Between a turbopump's outlet and the valve behind it, this pipe carries the pumped gas round a right-angled corner, in one horizontal plane. Taking the crossing of the two axes as datum, a bellows ends 47.1 mm away on one axis and a flange stub 57.1 mm away on the other, both with weld ends of 25.4 mm outside diameter and a bore of about 22 mm. The pipe holds vacuum against the atmosphere, must not leak or shed particles, sees fluorine compounds at room temperature, and is needed 20 times a year.

One bent tube needs only the two end welds. A bought elbow with added straight pieces would bring more seams into the vacuum, each to be leak tested.

The tube is 25.4 × 1.6 in 304L, so its 22.2 bore meets the neighbours without a real step and the metals weld together.

The shorter leg decides the bend. A radius of 38 mm, one and a half diameters, leaves straight ends of 9.1 and 19.1 mm to weld to. The next common radius, two diameters or 50.8, is already longer than the 47.1 leg.

At so tight a radius the tube would flatten, so it is bent over a mandrel. As 9 mm is too little to grip, it is bent with spare length and trimmed.

CAD program (FreeCAD, mm):

```python
"""Backing pipe."""

import FreeCAD as App
import Part
from FreeCAD import Vector

GATE_X = -230
GATE_Y = 425
KF_STUB = 20
RING_WEB = 3.9
TURBO_PORT_X = 113
ROUGH_X = -450
ROUGH_WALL = 1.6
TEE_Y = 571
FORELINE_D = 25.4
FORELINE_BEND = 38
VALVE_A = 65
LINE_BELLOWS = (36, 22, 36)


def bent(x, y, d, radius):
    """Rod from x on the X axis to y on the Y axis, with a bend of the given radius."""
    run_x = Part.makeCylinder(d / 2, x - radius, Vector(x, 0, 0), Vector(-1, 0, 0))
    run_y = Part.makeCylinder(d / 2, y - radius, Vector(0, radius, 0), Vector(0, 1, 0))
    circle = Part.makeCircle(d / 2, Vector(radius, 0, 0), Vector(-1, 0, 0))
    section = Part.Face(Part.Wire([circle]))
    bend = section.revolve(Vector(radius, radius, 0), Vector(0, 0, -1), 90)
    return run_x.multiFuse([bend, run_y]).removeSplitter()


backing_x = GATE_X - TURBO_PORT_X - RING_WEB - KF_STUB - LINE_BELLOWS[2] - ROUGH_X
backing_y = TEE_Y - VALVE_A - RING_WEB - KF_STUB - GATE_Y

outside = bent(backing_x, backing_y, FORELINE_D, FORELINE_BEND)
bore = bent(backing_x, backing_y, FORELINE_D - 2 * ROUGH_WALL, FORELINE_BEND)
pipe = outside.cut(bore)

result = pipe
Part.show(result)
```
